Under the soft skin of a robot's forearm lies a hard shell in two halves, which gives the arm its shape. You design the rear half; it serves both arms, so 80 a year.

Origin: the elbow axis on the forearm's centre line. y is backward, and distances run down toward the wrist.

- The finished forearm is an oval, 70 × 67 mm at 67, 54 × 47 at 160 and 49 × 40 at 190. The skin takes the outer 2 mm.
- The shell covers 70 to 200.
- Inner frame: rear face at y = 12.5, with an M2.5 thread at x = 0, 81 down.
- Twist housing: stays with the elbow while the forearm turns under it, from 10 to 170°. It reaches into the shell, down to 76 and up to 28 mm from the centre line.
- Wrist servo: its rear side is at y = 10, from 191 down.
- Front half: meets at y = 1. Tapping screws, 3.5 × 13, enter it from behind at x = ±25, 84 down.
- Finger servos and their drums fill the middle, up to y = 12.
- It carries only the skin's squeeze and a handshake.

Inside the oval, room is what counts. The wall is therefore only 1.3 mm, which the closed oval stiffens once both halves are joined. It is printed in skin-coloured resin, so nothing dark shows through the silicone, and needs no paint.

The half is held at its upper end by one rib, 7.2 mm wide and 9 mm high, which reaches in to the frame's rear face. An M2.5 × 6 screw clamps 3 mm of it, with the head sunk from outside. At the wrist a small 4 mm wide rib rests on the servo's side, so a squeeze there doesn't push the thin wall in.

The upper rib reaches 5 mm below its screw, but only 4 mm above it. With 5 mm above as well, its top would lie at 76, level with the twist housing's lower face, and the two would rub as the forearm turns. At 77 it clears the housing by 1 mm, and 1.5 mm of resin is left above the screw head's bore.

The two joining screws bear on 4 mm seats in 11 mm bosses, and 8 mm bores lead to them. These bores can stay open, because the skin covers them. Everything is symmetric about the middle, so one shape fits left and right.

The model, in FreeCAD:

```python
"""Forearm core back."""

import math
import FreeCAD as App
import Part
from FreeCAD import Vector

ARM_WALL = 2
BOSS_D, BOSS_SEAT, TAPPING = 11, 4, 3.5  # the halves are screwed together from behind
CLEAR = {2: 2.4, 2.5: 2.9, 3: 3.4, 4: 4.5, 5: 5.5, 6: 6.6, 8: 9}
HEAD_D = {2: 3.8, 2.5: 4.5, 3: 5.5, 4: 7, 5: 8.5, 6: 10, 8: 13}
Y = Vector(0, 1, 0)
FAR = 2000


def both(v):
    return -v, v


def cuboid(x, y, z):
    return Part.makeBox(x[1] - x[0], y[1] - y[0], z[1] - z[0], Vector(x[0], y[0], z[0]))


def rod(at, way, d, length):
    return Part.makeCylinder(d / 2, length, at, way)


def flowing(rows):
    """A function from 0..1 to a row, on curves that pass through the rows and never overshoot them."""
    steps = [math.hypot(b[0] - a[0], max(abs(v - u) for u, v in zip(a[1:5], b[1:5]))) for a, b in zip(rows, rows[1:])]
    rates = [[(v - u) / h for u, v in zip(a, b)] for a, b, h in zip(rows, rows[1:], steps)]
    slopes = [rates[0], *([2 * p * q / (p + q) if p * q > 0 else 0 for p, q in zip(a, b)] for a, b in zip(rates, rates[1:])), rates[-1]]
    starts = [0]
    for h in steps:
        starts.append(starts[-1] + h)

    def row(f):
        k = max([0, *(i for i in range(len(steps)) if starts[i] <= f * starts[-1])])
        h = steps[k]
        t = (f * starts[-1] - starts[k]) / h
        return [(1 + 2 * t) * (1 - t) ** 2 * a + t * (1 - t) ** 2 * h * p + t * t * (3 - 2 * t) * b + t * t * (t - 1) * h * q for a, b, p, q in zip(rows[k], rows[k + 1], slopes[k], slopes[k + 1])]

    return row


def surface(rows):
    """Points of a body through rows (z, x0, x1, y0, y1, fullness): f runs up it, t round it from the front (0) to the back (1 or -1)."""
    row = flowing(rows)

    def point(f, t, inset=0):
        if inset:
            normal = (point(f, t + 0.004) - point(f, t - 0.004)).cross(point(f + 0.006, t) - point(f - 0.006, t))
            normal.normalize()
            return point(f, t) - normal * inset
        z, x0, x1, y0, y1, n = row(f)
        turn = math.pi * t
        u, v = math.sin(turn), -math.cos(turn)
        r = (abs(u) ** n + abs(v) ** n) ** (-1 / n)
        return Vector((x0 + x1 + (x1 - x0) * u * r) / 2, (y0 + y1 + (y1 - y0) * v * r) / 2, z)

    return point


def spline(points, start, end):
    """A cubic spline through points at parameters 0, 1, 2..., with the given end derivatives."""
    n = len(points) - 1
    factors, terms = [0], [start]
    for k in range(1, n):
        w = 1 / (4 - factors[-1])
        terms.append(((points[k + 1] - points[k - 1]) * 3 - terms[-1]) * w)
        factors.append(w)
    slopes = [end]
    for k in reversed(range(n)):
        slopes.append(terms[k] - slopes[-1] * factors[k])
    slopes = slopes[::-1]

    poles = [points[0], points[0] + start * (1 / 3)]
    for k in range(1, n):
        poles.append((points[k] + slopes[k] * (1 / 3)) * 2 - (points[k + 1] - slopes[k + 1] * (1 / 3)))
    poles += [points[n] - end * (1 / 3), points[n]]
    curve = Part.BSplineCurve()
    curve.buildFromPolesMultsKnots(poles, [4] + [1] * (n - 1) + [4], [float(k) for k in range(n + 1)], False, 3)
    return curve.toShape()


def sculpt(rows, inset=0, levels=24, around=10):
    """The loft through rows, set in by inset along its normals."""
    point, wires = surface(rows), []
    for k in range(levels):
        f = k / (levels - 1)
        ring = [point(f, j / around, inset) for j in range(-around, around)]
        if k in (0, levels - 1):
            level = sum(p.z for p in ring) / len(ring)
            ring = [Vector(p.x, p.y, level) for p in ring]
        ring += ring[:2]
        back, front = ((ring[j + 1] - ring[j - 1]) * (2 / 3) - (ring[(j + 2) % (2 * around)] - ring[j - 2]) * (1 / 12) for j in (2 * around, around))
        wires.append(Part.Wire([spline(ring[: around + 1], back, front), spline(ring[around:-1], front, back)]))
    return Part.makeLoft(wires, True, False, False, 8)


def centred(*rows):
    """Rows (z, half width, y0, y1, fullness) of a body that is symmetric about x = 0."""
    return tuple((z, -w, w, y0, y1, n) for z, w, y0, y1, n in rows)


FOREARM_ROWS = centred((-214, 24.5, -19, 19, 2.4), (-190, 24.5, -20, 20, 2.4), (-160, 27, -23.5, 23.5, 2.3), (-130, 30, -27.5, 27.5, 2.2), (-100, 34, -32, 32, 2.1), (-67, 35, -33.5, 33.5, 2))

COMPACT_WIDE = 20  # compact servo
RIB_W = 6
RIB_SINK = 3
FRAME_HALF = 12.5
CORE_SCREW_Z = -81
CORE_RIB_TOP = -77  # 1 mm below the twist housing, under which the rib turns
SKIN_T = 2
CORE_T = 1.3
FOREARM_CORE_Z = (-200, -70)
CORE_SPLIT = 1
CORE_BOSSES = [(-25, -84), (25, -84)]

# a sleeve with a rib at its back, screwed to the frame
steady = cuboid(both(2), (COMPACT_WIDE / 2, 30), (-199, -193))  # on the wrist's servo
rib = cuboid(both(RIB_W / 2 + 0.6), (FRAME_HALF, 100), (CORE_SCREW_Z - 5, CORE_RIB_TOP))
bosses = [rod(Vector(x, CORE_SPLIT - 200, z), Y, BOSS_D, 400) for x, z in CORE_BOSSES]

half = sculpt(FOREARM_ROWS, SKIN_T).common(cuboid(both(FAR), (CORE_SPLIT, FAR), FOREARM_CORE_Z))
cavity = sculpt(FOREARM_ROWS, SKIN_T + CORE_T)
for kept in [rib, steady] + bosses:
    cavity = cavity.cut(kept)
half = half.cut(cavity)

holes = [
    rod(Vector(0, FRAME_HALF, CORE_SCREW_Z), Y, CLEAR[2.5], RIB_SINK),
    rod(Vector(0, FRAME_HALF + RIB_SINK, CORE_SCREW_Z), Y, HEAD_D[2.5] + 0.5, 60),
]
for x, z in CORE_BOSSES:
    holes.append(rod(Vector(x, CORE_SPLIT, z), Y, TAPPING + 0.5, BOSS_SEAT))
    holes.append(rod(Vector(x, CORE_SPLIT + BOSS_SEAT, z), Y, BOSS_D - 3, 150))
for hole in holes:
    half = half.cut(hole)

result = half
Part.show(result)
```
